Each time a small air cylinder retracts, a flat aluminium plate strikes the head of a steel stop bolt. A soft part on that head must take the blow.

- The head is a 7 mm hexagon with a round recess: 4 mm across at the mouth, 1.8 mm deep, widened to 4.8 mm between 0.7 and 1.5 mm below the face.
- The part must hold in that recess without glue, and push in by hand.
- Plate and head are to stay 2 mm apart.
- Force 70 N at rest, with impacts at up to 500 mm/s.
- -10 to 60 °C, in workshop air.

One per cylinder makes 20,000 a year.

The widened recess invites a snap fit, which needs a material that squeezes through the mouth and springs back. TPU does that and also stands up to blows, and injection moulding makes head and stem in one shot.

The head is 5.5 mm across and 2 mm high, smaller than the hexagon, so its rim is supported all round. Its sides have 2° of draft and its striking edge a 0.5 mm radius. Round the recess about 11 mm² of it rests on the steel, which makes 6.3 MPa at 70 N. Life under impact is to be tested.

The stem is 3.9 mm and clears the mouth. The barb is 4.6 mm, so it squeezes in by 0.3 mm a side, and catches 0.7 mm down, right where the recess widens. Below that it tapers to 3.6 mm to find its way in. The stem ends 0.2 mm above the recess floor, so the head seats first. The mould parts under the head, and the barb strips out of the core.

The model, in OpenSCAD:

```openscad
// Bumper. Origin on the face that bears on the bolt's head.

$fn = 96;

BREAK = 0.2;
BUMPER_D = 5.5;
BUMPER_H = 2;
BUMPER_R = 0.5;
DRAFT = 2;
RECESS_D = 4;
CATCH_AT = 0.7;
STEM_D = 3.9;  // the bumper's barb snaps into the undercut
STEM_L = 1.6;
BARB_D = 4.6;

// Centre of the rounding, tangent to the drafted side and the top
round_z = BUMPER_H - BUMPER_R;
round_x = BUMPER_D / 2 - round_z * tan(DRAFT) - BUMPER_R / cos(DRAFT);
round_steps = 24;

rotate_extrude()
    polygon(concat(
        [
            [0, -STEM_L],
            [RECESS_D / 2 - BREAK, -STEM_L],
            [BARB_D / 2, -CATCH_AT - BREAK],
            [BARB_D / 2, -CATCH_AT],
            [STEM_D / 2, -CATCH_AT],
            [STEM_D / 2, 0],
            [BUMPER_D / 2, 0]
        ],
        [
            for (i = [0 : round_steps])
                let (a = DRAFT + (90 - DRAFT) * i / round_steps)
                    [round_x + BUMPER_R * cos(a), round_z + BUMPER_R * sin(a)]
        ],
        [[0, BUMPER_H]]
    ));
```
